A touchscreen's slider runs along a T-shaped rail under the rim of an instrument. A block on each end of the rail stops the slider from running off; with 3,000 instruments a year that makes 6,000 blocks.
- Rail end, measured up from the rail's underside: flange 20 mm wide and 3.5 mm high, then a central stem 8 mm wide up to 11 mm.
- Thread in the rail end: M3, 7 mm deep, on the centreline, 6 mm up.
- The slider surrounds the rail and meets the block beside the stem, between 4 and 10 mm up.
- A user may keep pushing with 10 N at the end of travel.
- Room: 11 mm high, under the rim; 12 mm beyond the rail's end; 26 mm wide.
- The screw head must not stick out.
- Indoors, occasional splashes.

What stops the slider is the part of the block that stands out beside the rail's stem. At 20 mm wide, the block covers the flange and leaves a 6 mm shoulder on each side of the 8 mm stem. It is 10.7 mm high, so it clears the rim by 0.3 mm and seats on the rail's end alone.

With 6,000 a year and only 10 N to bear, a small PC-ABS moulding does the job. It is 6 mm thick. Solid, it would sink as it cooled, so two pockets 4 mm deep core it from the rail side. They leave walls of about 2 mm outside.

The M3 screw sits in a counterbore 2 mm deep, which hides a button head, 1.65 mm high; a cap screw's 3 mm head would stick out. Below the head 4 mm of plastic remains, so a 10 mm screw reaches 6 mm into the 7 mm thread.

CAD program (CadQuery, mm):

```python
"""End block, lying with its rail side on z = 0. Up is -x, and the rail's underside is level with x = BLOCK_H / 2."""

import math
import cadquery as cq

DRAFT = 1
PLAY = 0.3
RIM_UNDER = 11
RAIL_W = 20
RAIL_H = RIM_UNDER
BLOCK_T, BLOCK_Z, BLOCK_H = 6, 6, RAIL_H - PLAY


def tan(degrees):
    return math.tan(math.radians(degrees))


def block(size_x, size_y, height, at=(0, 0), radius=0.8, taper=DRAFT):
    """A block of that size at z = 0, which narrows toward its top."""
    outline = cq.Sketch().rect(size_x, size_y).vertices().fillet(radius)
    return (
        cq.Workplane("XY")
        .placeSketch(outline)
        .extrude(height, taper=taper)
        .translate((*at, 0))
    )


def end_block_room():
    low, high = [block(BLOCK_H - 4, 3.6, BLOCK_T - 2, (0, y)) for y in (-6.3, 6.3)]
    return low.add(high).combine()


def screw_hole(at):
    """A stepped round hole, which narrows toward z = 0 in both steps."""
    step = BLOCK_T - 2
    return (
        cq.Workplane("XZ", origin=(*at, 0))
        .polyline([
            (0, 0),
            (3.4 / 2 - step * tan(DRAFT), 0),
            (3.4 / 2, step),
            (6.2 / 2 - 2 * tan(DRAFT), step),
            (6.2 / 2, BLOCK_T),
            (0, BLOCK_T),
        ])
        .close()
        .revolve(360, (0, 0), (0, 1))
    )


at = (BLOCK_H / 2 - BLOCK_Z, 0)
result = (
    block(BLOCK_H, RAIL_W, BLOCK_T)
    .faces(">Z").edges().fillet(0.5)
    .cut(end_block_room())
    .cut(screw_hole(at))
)
```
